Rotating cutter for a size 22 mincer, 3,000 a year. It lies flat against a hardened, ground plate and shears the meat that bulges into the plate's 8 mm holes. These lie between 11.6 and 36.45 mm from the axis, and each must be swept whole.

From the plate's face, going back: the chamber round the cutter is 74.5 mm across for 9 mm, then narrows to 70. A drive stud offers a square 13.0 mm across flats, corners turned to 17.5, between 2 and 10 mm. A collar 22 mm across presses on the cutter's back at 10 mm.

It turns at 100 rpm, anticlockwise seen through the plate, and may have to take 40 N m in a jam. Meat must get past it to the plate. Users lift it off and wash it by hand every day.

Four blades on a 26 mm hub, in 420 stainless. Investment casting gives the curved blades and the hollows under them, so that only the square, the hardening and the grinding remain.

The span is 73.5 mm: 0.5 clear of the chamber, and 0.3 beyond the outermost holes. Blades are 7 thick, which leaves 2 mm behind them, and narrow from 14 wide at the root to 8 at the tip, so that meat passes between. Each leading face leans back 5 mm over that thickness and leaves a sturdy edge of about 55 degrees.

Only a land 2.5 mm wide, behind each edge and round the hub, touches the plate. The rest is relieved 2 mm deep, so there is less to rub and to regrind. The hub is 10 thick, to reach the collar, and its 13.2 mm square hole bears on the full 8 mm of the stud.

The model, in CadQuery:

```python
"""Knife."""

import cadquery as cq

KNIFE_SQUARE, KNIFE_CORNER = 13.2, 0.6  # size 22 standard, so a stock 73 mm knife fits too
BLADES, KNIFE_D, KNIFE_HUB_D, KNIFE_T, BLADE_T = 4, 73.5, 26, 10, 7
BLADE_ROOT_W, BLADE_TIP_W, BLADE_BEVEL, BLADE_SWEEP_R, BLADE_FILLET = 14, 8, 5, 50, 1
LAND, BLADE_RELIEF = 2.5, 2  # only a land behind each edge and round the hub bears on the plate
ON_BASE = (True, True, False)


def blade_outline(z, setback, beyond=0):
    """One sickle blade; its leading edge, on the -Y side, is drawn back by `setback`, and its back by `beyond`."""
    root, tip = KNIFE_HUB_D / 4, KNIFE_D / 2
    return (
        cq.Workplane("XY", origin=(0, 0, z))
        .moveTo(root, setback - BLADE_ROOT_W / 2)
        .radiusArc((tip + 1, setback - BLADE_TIP_W), BLADE_SWEEP_R)
        .lineTo(tip + 1, beyond)
        .radiusArc((root, BLADE_ROOT_W / 2 + beyond), -BLADE_SWEEP_R)
        .close()
        .val()
    )


def add_round(body, part):
    """Joins one `part` per blade to the body, evenly spaced about the Z axis."""
    for i in range(BLADES):
        body = body.union(part.rotate((0, 0, 0), (0, 0, 1), i * 360 / BLADES))
    return body


def knife_casting():
    """The cutting face is z = 0; the bevel of each blade rises from it."""
    outlines = [blade_outline(0, 0), blade_outline(BLADE_T, BLADE_BEVEL)]
    blade = cq.Workplane(obj=cq.Solid.makeLoft(outlines, True)).intersect(
        cq.Workplane("XY").cylinder(BLADE_T, KNIFE_D / 2, centered=ON_BASE)
    )
    hub = (
        cq.Workplane("XY")
        .cylinder(KNIFE_T, KNIFE_HUB_D / 2, centered=ON_BASE)
        .rotate((0, 0, 0), (0, 0, 1), 180 / BLADES)
    )

    def at_blade_root(edge):
        """Where a blade meets the side of the hub, above the cutting face."""
        center = edge.Center()
        return (
            center.z > 1
            and edge.BoundingBox().zmax < BLADE_T + 1
            and (center.x**2 + center.y**2) ** 0.5 < KNIFE_HUB_D / 2 + 0.1
        )

    return add_round(hub, blade).edges().filter(at_blade_root).fillet(BLADE_FILLET)


def knife_relief():
    """The hollows behind the lands and inside the hub's rim."""
    outlines = [
        blade_outline(-BLADE_RELIEF, 0, beyond=2),
        blade_outline(BLADE_RELIEF, 2 * LAND, beyond=2),
    ]
    hollow = (
        cq.Workplane(obj=cq.Solid.makeLoft(outlines, True))
        .cut(cq.Workplane("XY").cylinder(KNIFE_T, KNIFE_HUB_D / 2))
        .edges("not <Z")
        .fillet(BLADE_FILLET / 2)
    )
    middle = (
        cq.Workplane("XY")
        .cylinder(2 * BLADE_RELIEF, KNIFE_HUB_D / 2 - LAND)
        .faces(">Z")
        .edges()
        .fillet(BLADE_FILLET / 2)
    )
    return add_round(middle, hollow)


square = (
    cq.Workplane("XY")
    .rect(KNIFE_SQUARE, KNIFE_SQUARE)
    .extrude(KNIFE_T)
    .edges("|Z")
    .fillet(KNIFE_CORNER)
)

result = knife_casting().cut(knife_relief()).cut(square)
```
